Please design the moving half of a trolley's handle hinge. The golfer sets the handle in 10° steps, and it must hold 81 N m.

It meets a fixed half, 46 across, with 36 face teeth between radii 15 and 23 and flanks 30° from the axis. Looking at your teeth, one gap lies 6° counter-clockwise from the handle. The handle is a 28 x 3 aluminium tube, welded on square to the axis, its centre 20 mm behind the teeth's pitch plane and its end 18 mm from the axis.

An M8 coach bolt, 100 long with an 8.6 mm square neck, enters from your outer end and mustn't turn. The fixed half, washer and nut thread need 60 mm of it. A 12 mm spring round the bolt parts the halves and needs 28.5 mm of depth on your side. A 4 mm cable passes from the tube round that spring. Outdoors; 1,500 a year.

The body is round and the tube is welded to it, so I turn it from 6061 bar. The teeth are milled only after welding and ageing, because weld heat would pull them out of true.

It is 46 across to match the fixed half, and 39 long behind the pitch plane, which leaves the bolt its 60 mm. At the teeth's mean radius of 19 mm, 81 N m is 4.3 kN, shared by 36 teeth.

A chamber 30 across and 28.5 deep holds the spring with room for the cable round it. A 16 mm hole leads from there into the tube. The floor behind is 10.5 thick and has a square hole that grips the bolt's neck.

The tube stands in a round seat cut to 18 mm from the axis. About 4 mm of plain land stays between this seat and the tooth roots, for the weld.

CAD program (FreeCAD, mm):

```python
"""Handle knuckle."""

import math

import FreeCAD as App
import Part
from FreeCAD import Vector


def tan(angle):
    return math.tan(math.radians(angle))


TUBE_D = 28
MAST_HEADING = 77
MAST_BEND = 31
MAST_TOP_HEADING = MAST_HEADING + MAST_BEND
KNUCKLE_R, KNUCKLE_SEAT, CHAMBER_R, HINGE_Y = 23, 18, 15, -20  # 4 of land lies between each tube and the teeth, for its weld
HANDLE_KNUCKLE = 39
CHAMBER_DEPTH = 28.5
KNUCKLE_HOLE = 16
TEETH = 36
TOOTH_TIP = 1
TOOTH_FLANK = 30
HANDLE_HEADING = 49


def knuckle_outside(length):
    outside = Part.makeCylinder(KNUCKLE_R, length + TOOTH_TIP, Vector(0, 0, -length))
    rim = [e for e in outside.Edges if abs(e.CenterOfMass.z + length) < 0.01]
    return outside.makeChamfer(0.5, rim)


def tooth_root(radius):
    """Depth of a face tooth's gap under the pitch plane."""
    return radius * tan(90 / TEETH) / tan(TOOTH_FLANK)


def tooth_gap():
    sections = []
    for radius in (CHAMBER_R - 1, KNUCKLE_R + 1):
        top = TOOTH_TIP + 0.02
        half = (tooth_root(radius) + top) * tan(TOOTH_FLANK)
        root = Vector(radius, 0, -tooth_root(radius))
        sections.append(Part.makePolygon([root, Vector(radius, half, top), Vector(radius, -half, top), root]))
    return Part.makeLoft(sections, True, False)


def knuckle(length, first_gap):
    """Half of the handle hinge: face teeth at z = 0, a seat for its tube on +X, a chamber for spring and cable."""
    chamber = Part.makeCylinder(CHAMBER_R, CHAMBER_DEPTH + TOOTH_TIP + 1, Vector(0, 0, -CHAMBER_DEPTH))
    half = knuckle_outside(length).cut(chamber)

    gap = tooth_gap()
    half = half.cut([gap.rotated(Vector(0, 0, 0), Vector(0, 0, 1), first_gap + i * 360 / TEETH) for i in range(TEETH)])

    seat = Vector(KNUCKLE_SEAT, 0, HINGE_Y)
    half = half.cut(Part.makeCylinder(TUBE_D / 2 + 0.1, 10, seat, Vector(1, 0, 0)))
    return half.cut(Part.makeCylinder(KNUCKLE_HOLE / 2, 8, seat, Vector(-1, 0, 0)))


MAST_KNUCKLE_TURN = MAST_TOP_HEADING - 180
HANDLE_FIRST_GAP = (HANDLE_HEADING - MAST_KNUCKLE_TURN - 180 / TEETH) % (360 / TEETH)
BOLT_SQUARE = 8.6

half = knuckle(HANDLE_KNUCKLE, HANDLE_FIRST_GAP)
square = Part.makeBox(
    BOLT_SQUARE, BOLT_SQUARE, 2 * HANDLE_KNUCKLE, Vector(-BOLT_SQUARE / 2, -BOLT_SQUARE / 2, -HANDLE_KNUCKLE - 1)
)  # for the neck of a DIN 603 M8 bolt

result = half.cut(square)
Part.show(result)
```
